Two doors of a delivery robot slide vertically, and this part carries their guides and belts on the left, seen from the front. Heights are from the floor plate it stands on, distances forward from the robot's centre. A top plate lies at 682 mm. On the outer face, 169 mm left of centre, go two 12 mm wide rails: 295 mm long at 160 mm forward, mid-height 310 mm; and 330 mm long at 92 mm forward, mid-height 367.5 mm. Rubber buffers stop the carriages at the rail ends. Shafts of 8 mm cross at 128 and 60 mm forward, height 310 mm, in 22 mm bearings on the inner face; adjustable idlers sit 345 mm above. M5 × 0.5 sensors stand 125 and 57 mm forward, at 340 mm. Shelves join at heights 24.5 and 336.5 mm: directly at 171 mm forward, and at 35 mm forward by screws that also pass through a 20 mm post on the outer face. Each belt pulls about 100 N. 2,000 are needed a year.

Rails, shafts and idlers must keep their places relative to each other, so one flat web holds them all, and one laser program cuts every hole. Sheet also needs no die at this volume.

The web is 3 mm mild steel. That gives six turns of thread for M3 screws and for the M5 × 0.5 sensors, so no nuts are needed behind the rails. Flanges 25 mm wide at foot and head take two M4 press nuts each, and stiffen the ends. In its lower half the web reaches 25 mm further back, to meet the post.

The shaft holes are 19 mm: wide enough for shaft and pulley hub, yet smaller than the 22 mm bearing, which so has a shoulder to lie against. Openings of 10 × 16 mm let the idlers be moved to tension the belts. Three windows, clear of all the fixings, save about 0.5 kg. Powder coating protects the steel; the threads are plugged meanwhile, as a coat of 0.06 mm or more would jam them.

The model, in CadQuery:

```python
"""Left rail plate."""

import math
import cadquery as cq

# the doors face -y, and names that end in _Z are heights above the ground, which lies 250 below this plate's foot
CLEAR = {2.2: 2.7, 2.9: 3.4, 3: 3.4, 4: 4.5, 5: 5.5, 6: 6.6, 8: 9}  # clearance holes by screw size
CLINCH = {3: 4.2, 4: 5.4, 5: 6.4}  # holes for press nuts
UPPER_TRAVEL = 285
LOWER_TRAVEL = 250
BOX_WALL = 2.5
UPPER_BOX_Z = 602
LOWER_BOX_Z = 290
FLOOR_Z, FLOOR_T = 245, 5
FRAME_Z = FLOOR_Z + FLOOR_T
ROOF_Z = 932
RAIL_PLATE_X, RAIL_PLATE_T, RAIL_PLATE_Y, RAIL_PLATE_LIP = 166, 3, (-178, -25), 191
RAIL_PLATE_SCREWS = [(184, -158), (184, -64)]
FRONT_POST_Y = -35
REAR_POST_Y = 165
SHELVES_Z = (LOWER_BOX_Z - BOX_WALL, UPPER_BOX_Z - BOX_WALL)  # their top faces
SHELF_SCREW_DROP = 13
SHELF_TAB_Y = -164
SHELF_SCREWS_Y, SHELF_SCREWS_Z = (SHELF_TAB_Y - 7, FRONT_POST_Y, REAR_POST_Y), [z - SHELF_SCREW_DROP for z in SHELVES_Z]
SHAFT_Z = 560
BELT_SPAN = 345
IDLER_Z = SHAFT_Z + BELT_SPAN
LOWER_RAIL_Y = -160
LOWER_BELT_Y = -128
LOWER_CARRIAGE_Z = 435
UPPER_RAIL_Y = -92
UPPER_BELT_Y = -60
UPPER_CARRIAGE_Z = 760
BELTS_Y = (LOWER_BELT_Y, UPPER_BELT_Y)
RAIL_PITCH = 25
CARRIAGE = (27, 45, 13)
CARRIAGE_HOLES = 20
LOWER_RAIL = (LOWER_RAIL_Y, LOWER_CARRIAGE_Z + LOWER_TRAVEL / 2, LOWER_TRAVEL + CARRIAGE[1])  # y, middle height, length
UPPER_RAIL = (UPPER_RAIL_Y, UPPER_CARRIAGE_Z - UPPER_TRAVEL / 2, UPPER_TRAVEL + CARRIAGE[1])
RAIL_SCREWS = [k * RAIL_PITCH for k in (-5.5, -2.5, 2.5, 5.5)]
BUFFER_D = 10
HOUSING_PCD = 30
END_SWITCH_Y, END_SWITCH_Z = 3, 590  # behind the belt's middle
TENSIONER_SCREWS = (-24, -40)  # below the idler


def bolt_circle(diameter, count, at=(0, 0), start=0):
    turns = [math.radians(start + 360 * k / count) for k in range(count)]
    return [(at[0] + diameter / 2 * math.cos(a), at[1] + diameter / 2 * math.sin(a)) for a in turns]


def face():
    """The web's outer face, with y and the height above the ground on it."""
    return cq.Workplane("YZ", origin=(-RAIL_PLATE_X - RAIL_PLATE_T, 0, -FRAME_Z))


def between(u0, u1, v0, v1, radius):
    """A block as thick as the web, with rounded corners."""
    return (
        face()
        .center((u0 + u1) / 2, (v0 + v1) / 2)
        .rect(abs(u1 - u0), abs(v1 - v0))
        .extrude(RAIL_PLATE_T)
        .edges("|X")
        .fillet(radius)
    )


def holes(points, diameter):
    return face().pushPoints(points).circle(diameter / 2).extrude(RAIL_PLATE_T)


POST_L = ROOF_Z - FRAME_Z


def rail_screws():
    return [(y, z + step) for y, z, _ in (LOWER_RAIL, UPPER_RAIL) for step in RAIL_SCREWS]


def buffers():
    """Below and above the lower door's rail, then the upper door's."""
    return [(y - CARRIAGE_HOLES / 2, z + way * (length + BUFFER_D) / 2) for y, z, length in (LOWER_RAIL, UPPER_RAIL) for way in (-1, 1)]


def housing_screws():
    return [p for y in BELTS_Y for p in bolt_circle(HOUSING_PCD, 3, (y, SHAFT_Z), -90)]


def tensioner_screws():
    return [(y, IDLER_Z + drop) for y in BELTS_Y for drop in TENSIONER_SCREWS]


def make_left_rail_plate():
    """It carries both doors' rails, belts and end switches on one side."""
    t, (y0, y1) = RAIL_PLATE_T, RAIL_PLATE_Y
    width, depth = RAIL_PLATE_LIP - RAIL_PLATE_X, -50 - y0

    # bent sheet; the inside radius is one thickness
    inside = (
        cq.Workplane("XY", origin=(-RAIL_PLATE_LIP, y0, t))
        .box(width - t, depth, POST_L - 2 * t, centered=False)
        .edges("|Y and >X")
        .fillet(t)
    )
    plate = (
        cq.Workplane("XY", origin=(-RAIL_PLATE_LIP, y0, 0))
        .box(width, depth, POST_L, centered=False)
        .edges("|Y and >X")
        .fillet(2 * t)
        .cut(inside)
        .union(between(-60, y1, FRAME_Z + 12, SHELVES_Z[1] + 10, 4))
    )

    for window in ((-140, -55, 290, 425), (-144, -108, 625, 835), (-76, -58, 630, 835)):
        plate = plate.cut(between(*window, 8))
    plate = plate.cut(holes([(y, SHAFT_Z) for y in BELTS_Y], 19))
    for y in BELTS_Y:
        plate = plate.cut(between(y - 5, y + 5, IDLER_Z - 8, IDLER_Z + 8, 4))
    plate = (
        plate
        .cut(holes([(y, z) for y in SHELF_SCREWS_Y[:2] for z in SHELF_SCREWS_Z], CLEAR[3]))
        .cut(holes([(y + END_SWITCH_Y, END_SWITCH_Z) for y in BELTS_Y], 5))
        .cut(holes(rail_screws() + buffers() + housing_screws() + tensioner_screws(), 3))
    )
    lip_holes = (
        cq.Workplane("XY")
        .pushPoints([(-x, y) for x, y in RAIL_PLATE_SCREWS])
        .circle(CLINCH[4] / 2)
        .extrude(POST_L)
    )
    return plate.cut(lip_holes)


result = make_left_rail_plate()
```
